Wanted: the pad that lands when an air cylinder reaches its set stroke. It must take 1 J per landing, with 1,650 N of air still pushing, and then rest under that force for as long as the machine clamps.

It goes on the end of a steel sleeve 33 mm in diameter and has to stay in without glue. From the sleeve's end face, the seat is 24 mm in diameter and 4 mm deep, with a 25 mm groove from 2 to 4 mm; a 21 mm bore continues behind it. A 19.97 mm rod runs through the pad.

It lands on an aluminium boss whose flat face spans 23.6 to 34 mm in diameter. Inside that face, 2 mm down, lies the rod's wiper, which the pad mustn't touch. Temperatures run from -10 to 60 °C. We build 20,000 cylinders a year, one pad each.

The pad must be softer than the boss but firm enough to hold a clamped position, so it is moulded in TPU of 55 Shore D. A flange 34 mm across and 5 mm thick does the work. It meets the boss on about 418 mm²: 3.9 MPa at rest.

For a 1 J landing I estimate 0.7 mm of squeeze and a 6.1 kN peak, since ½ × 6,100 × 0.0007 = 2.1 J covers the motion and the air's push. This is to be tested. The wiper, 2 mm down, stays clear.

Behind the flange a 24 mm neck fills the seat to its floor. Its bead, 25 mm at the widest, snaps into the groove and tapers toward the end so that it pushes in easily and strips from the tool.

The 21 mm bore clears the rod by 0.5 mm and flares to 23.6 mm at the face, so no lip overhangs the boss's opening.

The model, in CadQuery:

```python
"""Stop pad."""

import cadquery as cq

EDGE = 0.3  # broken edges
MOUTH_D = 23  # the stop pad lands round it
PAD_D, PAD_L = 34, 5
PAD_BORE, PAD_SEAT_D, PAD_SEAT_L, PAD_BEAD_D, PAD_BEAD = 21, 24, 4, 25, (2, 4)  # the pad's neck bears on the seat's floor


def section(*corners):
    """Half section of a round piece, from (diameter, z) corners."""
    return cq.Workplane("XZ").polyline([(d / 2, z) for d, z in corners]).close()


pad = (  # its bore flares, so that its face doesn't overhang the boss's mouth
    section((PAD_BORE + 0.3, 2 - PAD_L), (MOUTH_D + 2 * EDGE, -PAD_L), (PAD_D - 0.2, -PAD_L), (PAD_D, 0), (PAD_SEAT_D, 0),
            (PAD_SEAT_D, PAD_BEAD[0]), (PAD_BEAD_D, PAD_BEAD[0] + EDGE), (PAD_SEAT_D - 0.4, PAD_SEAT_L), (PAD_BORE, PAD_SEAT_L))
    .revolve(360, (0, 0, 0), (0, 1, 0))
    .faces("<Z")
    .edges(cq.selectors.RadiusNthSelector(-1))
    .fillet(0.4)
)

result = pad
```
